- Carries the front castor of a cleaning robot and takes the blow when it meets a door threshold.
- Blow: 1.3 kN rearward at the castor's axle, 30 mm above the floor.
- Datum: floor under the robot's middle; y rear, z up.
- Castor plate: 60 x 60 mm, top at z 76, centred on y −186, four 5.5 mm holes 46 mm apart.
- Chassis: 3 mm aluminium, too weak to take the blow alone. Underside at z 156, 5.5 mm holes at x ±50, y −209, −155, 16 and 32. Nuts and screw ends hang 3 mm below it at (±34, −12), and M6 screw heads 3.3 mm at (±40, −135).
- Between them lies a brush deck, from y −138 to −42. Its roof is at z 100, and two nuts on it at (±30, −90) reach z 107. A 6 mm water tube rises from it through the chassis at (22, −126). Its lift works within x ±18, up to the chassis.
- Guide bushes, 21 mm across, stand at (±50, −12). Gearmotors begin at y 49.
- Splashed with water. 2,000 a year.

The blow has to reach the chassis over a long base, past a lift that fills the middle. A hat section does both: its floor at z 76 takes the castor, and two webs at x 32 to 36 run back on either side of the lift to y 40, just short of the gearmotors.

It is 4 mm steel, laser cut, folded, tapped and zinc plated. Over the brush deck each web is 34 mm deep, from z 110 to 144. That clears the deck below and the nuts above, and leaves 3.5 mm beside the guide bushes. The blow makes 1.3 kN x 97 mm = 126 N·m about the webs' middle. If they carried all of it, they would see 126,000 / (2 x 771 mm³) = 82 MPa, against a yield of 235.

Tabs fold outward at both ends, with eight M5 threads for screws from above. The castor's four holes are tapped as well. These are drilled after folding, not laser cut: they lie 2.9 mm from the bends, which would pull them out of round.

CAD program (build123d, mm):

```python
"""Keel. A hat that carries the front castor. Its two webs run back over the brush deck, and are screwed to the chassis at both ends."""

import math
from build123d import *

UP = (0, 0, 1)
DOWN = (0, 0, -1)
LEFT = (1, 0, 0)
REAR = (0, 1, 0)
SIDES = (-1, 1)  # right, left
CHASSIS_Z = 156
CHASSIS_T = 3
CHASSIS_TOP = CHASSIS_Z + CHASSIS_T
FRONT_CASTOR, REAR_CASTOR = dict(y=-186, d=60, w=22, h=76, trail=16), dict(y=185, d=50, w=20, h=64, trail=18)  # the rear one clears a 10 mm step, and only stops tipping
MOUNT_W = 80
MOUNT_L = 62
CASTOR_HOLES = 46
KEEL_T, KEEL_HALF, KEEL_FLANGE, KEEL_TABS, KEEL_WEB_Z, KEEL_SCREW_X = 4, 36, 58, ((-217, -147), (8, 40)), (110, 144), 50  # leads a step's blow from the front castor back to the drives


def at(origin, z=UP, x=None):
    """A place whose z axis points the given way."""
    return Plane(origin, x_dir=x or (REAR if abs(Vector(z).normalized().X) > 0.9 else LEFT), z_dir=z).location


def spots(points, z, way=UP):
    return [at((x, y, z), way) for x, y in points]


def four(x, y, centre=(0, 0)):
    return [(centre[0] + i * x, centre[1] + j * y) for i in SIDES for j in SIDES]


def both(*points):
    """Each point, and its twin on the other side."""
    return [(side * x, *rest) for x, *rest in points for side in SIDES]


def symmetric(*points):
    """An outline from its half at +x."""
    return [*points, *[(-x, *rest) for x, *rest in points[::-1]]]


def outline(points):
    """A flat face from corners (x, y) or (x, y, radius)."""
    corners, edges = [], []
    for before, (x, y, *r), after in zip([points[-1], *points], points, [*points[1:], points[0]]):
        p = Vector(x, y)
        a, b = (Vector(*before[:2]) - p).normalized(), (Vector(*after[:2]) - p).normalized()
        half = math.radians(a.get_angle(b)) / 2
        corners.append((p + a * (r[0] / math.tan(half)), p + (a + b).normalized() * (r[0] / math.sin(half) - r[0]), p + b * (r[0] / math.tan(half))) if r and r[0] > 0 else (p,))
    for corner, following in zip(corners, [*corners[1:], corners[0]]):
        if len(corner) == 3:
            edges.append(Edge.make_three_point_arc(*corner))
        if (following[0] - corner[-1]).length > 1e-6:
            edges.append(Edge.make_line(corner[-1], following[0]))
    return Face(Wire(edges))


def moved_corners(points, by):
    """The corners of a line moved to its left, and the way that it turns at each."""
    for before, point, after in zip([points[-1], *points], points, [*points[1:], points[0]]):
        p = Vector(*point[:2])
        a, b = (p - Vector(*before[:2])).normalized(), (Vector(*after[:2]) - p).normalized()
        q = p + Vector(-a.Y - b.Y, a.X + b.X) * (by / (1 + a.dot(b)))
        yield q.X, q.Y, math.copysign(1, a.cross(b).Z)


def folded(points, t, r):
    """The section of a sheet of thickness t about a middle line, with bends of inside radius r."""
    def side(line):
        ends = [Vector(*p) + Vector(a[1] - b[1], b[0] - a[0]).normalized() * (t / 2) for p, a, b in ((line[0], *line[:2]), (line[-1], *line[-2:]))]
        padded = [*line, (line[-1][0] + 1.7, line[-1][1] + 2.9)]
        bends = [(x, y, r if turn > 0 else r + t) for x, y, turn in list(moved_corners(padded, t / 2))[1:-2]]
        return [(ends[0].X, ends[0].Y), *bends, (ends[1].X, ends[1].Y)]
    return side(points) + side(points[::-1])


def level(on, z):
    """A plane or a place, moved so far along its z axis."""
    return (on.location if isinstance(on, Plane) else on) * Pos(0, 0, z)


def prism(points, z0, z1, on=Plane.XY):
    way = level(on, z1).position - level(on, z0).position
    return extrude(level(on, z0) * outline(points), amount=way.length, dir=way.normalized(), mode=Mode.PRIVATE).solid()


def rod(d, z0, z1, on=Location(), draft=0):
    """A cylinder from z0 to z1 of a place; with draft it narrows toward z1."""
    base = Plane((0, 0, z0), z_dir=(0, 0, z1 - z0))
    return on * (Solid.make_cone(d / 2, d / 2 - draft * abs(z1 - z0), abs(z1 - z0), base) if draft else Solid.make_cylinder(d / 2, abs(z1 - z0), base))


def cut(*solids):
    add(list(solids), mode=Mode.SUBTRACT)


def keep(solid):
    add(solid, mode=Mode.INTERSECT)


def holes(places, d, z0=1, z1=-12):
    """Holes along the z axis of each place."""
    cut(*[rod(d, z0, z1, place) for place in places])


CASTOR_PLACES = [Pos(0, castor["y"], CHASSIS_Z - MOUNT_W) for castor in (FRONT_CASTOR, REAR_CASTOR)]
MOUNT_HOLES = four(CASTOR_HOLES / 2, CASTOR_HOLES / 2)
KEEL_SCREWS = spots(both(*[(KEEL_SCREW_X, y) for front, rear in KEEL_TABS for y in (front + 8, rear - 8)]), CHASSIS_TOP)
CASTOR_SCREWS = [place * at((x, y, -2), DOWN) for place in CASTOR_PLACES for x, y in MOUNT_HOLES]

t, (low, high), ((nose, fore), (aft, tail)) = KEEL_T, KEEL_WEB_Z, KEEL_TABS
foot, heel = CHASSIS_Z - MOUNT_W, FRONT_CASTOR["y"] + MOUNT_L / 2
hat = folded(symmetric((KEEL_FLANGE, CHASSIS_Z - t / 2), (KEEL_HALF - t / 2, CHASSIS_Z - t / 2), (KEEL_HALF - t / 2, foot + t / 2))[::-1], t, t)
side = [(nose, foot - 1), (heel, foot - 1), (heel, foot + 2 * t + 2), (heel + 20, low, 12), (aft - 30, low, 30), (tail, low + 16, 6), (tail, CHASSIS_TOP),
        (aft, CHASSIS_TOP), (aft, high, 3), (fore, high, 3), (fore, CHASSIS_TOP), (nose, CHASSIS_TOP)]
with BuildPart() as keel:
    add(prism(hat, -nose, -tail, Plane.XZ))
    keep(prism(side, -KEEL_FLANGE, KEEL_FLANGE, Plane.YZ))
    holes(KEEL_SCREWS + CASTOR_SCREWS[:4], 5, 0, -8)

result = keel.part
```
